If a robot's lift overruns its upper limit, something solid must end the travel. Each of its four guide posts gets a cap for this.

- Datum: the post's flat top, 23 mm across, with an M8 thread in its axis.
- A ball bushing rises against the cap. Its steel face is 62 mm across, with a seal in a 33 mm recess in the middle and four screw pockets, 9 mm wide, on a 51 mm circle. Neither the seal nor the pockets may be struck.
- Push at the motor's peak: 25 kN over all four, 6.25 kN each.
- A turning ring of 225 mm radius passes the cap, with its centre 248.3 mm from the post's axis.
- A fixed sheet lies 8 mm above the post's top.
- Indoor use; 800 a year.

The face left for contact lies between the 33 mm seal and the screw pockets, whose inner edges are on a 42 mm circle. So the cap is a plain disc 42 mm across. It clears the turning ring by 2.3 mm. With its edge chamfered it bears on about 465 mm², or 13 MPa.

A countersunk M8 lies flush in the 6 mm thickness. Across the middle, half the load acts on a lever of about 7.5 mm: 3.1 kN × 7.5 mm over roughly 170 mm³ is some 140 MPa, which free-cutting steel bears.

Bar stock, turned and parted off, gives the shape directly. The second face needs only a cleaning cut. Zinc plating keeps off rust.

The model, in FreeCAD:

```python
"""Stop cap."""

import FreeCAD as App
import Part
from FreeCAD import Vector

STOP_D = 42
STOP_CAP_T = 6
CLEAR = {3: 3.4, 4: 4.5, 5: 5.5, 6: 6.6, 8: 9, 10: 11}  # ISO 273
SUNK = 2.24  # ISO 10642 head, times the thread
LEAD_IN = 0.5


def chamfered(line):
    """A turned line of (diameter, z) from corners (diameter, z) or (diameter, z, chamfer); a line starts and ends on a face."""
    out = []
    for k, (d, z, *edge) in enumerate(line):
        if not edge:
            out.append((d, z))
            continue
        for other in (k - 1, k + 1):
            d1, z1 = line[other % len(line)][:2]
            out.append((d + 2 * edge[0] * ((d1 > d) - (d1 < d)), z + edge[0] * ((z1 > z) - (z1 < z))))
    return out


def turned(line):
    """The half section of a round piece about z."""
    points = [Vector(d / 2, 0, z) for d, z in chamfered(line)]
    return Part.Face(Part.makePolygon(points + points[:1]))


def sunk_washer(d, outside, t):
    return [(CLEAR[d], 0), (outside, 0, LEAD_IN), (outside, t, LEAD_IN), (SUNK * d, t), (CLEAR[d], t - (SUNK * d - CLEAR[d]) / 2)]


STOP_CAP_LINE = sunk_washer(8, STOP_D, STOP_CAP_T)


def make_stop_cap():
    return turned(STOP_CAP_LINE).revolve(Vector(0, 0, 0), Vector(0, 0, 1), 360)


result = make_stop_cap()
Part.show(result)
```
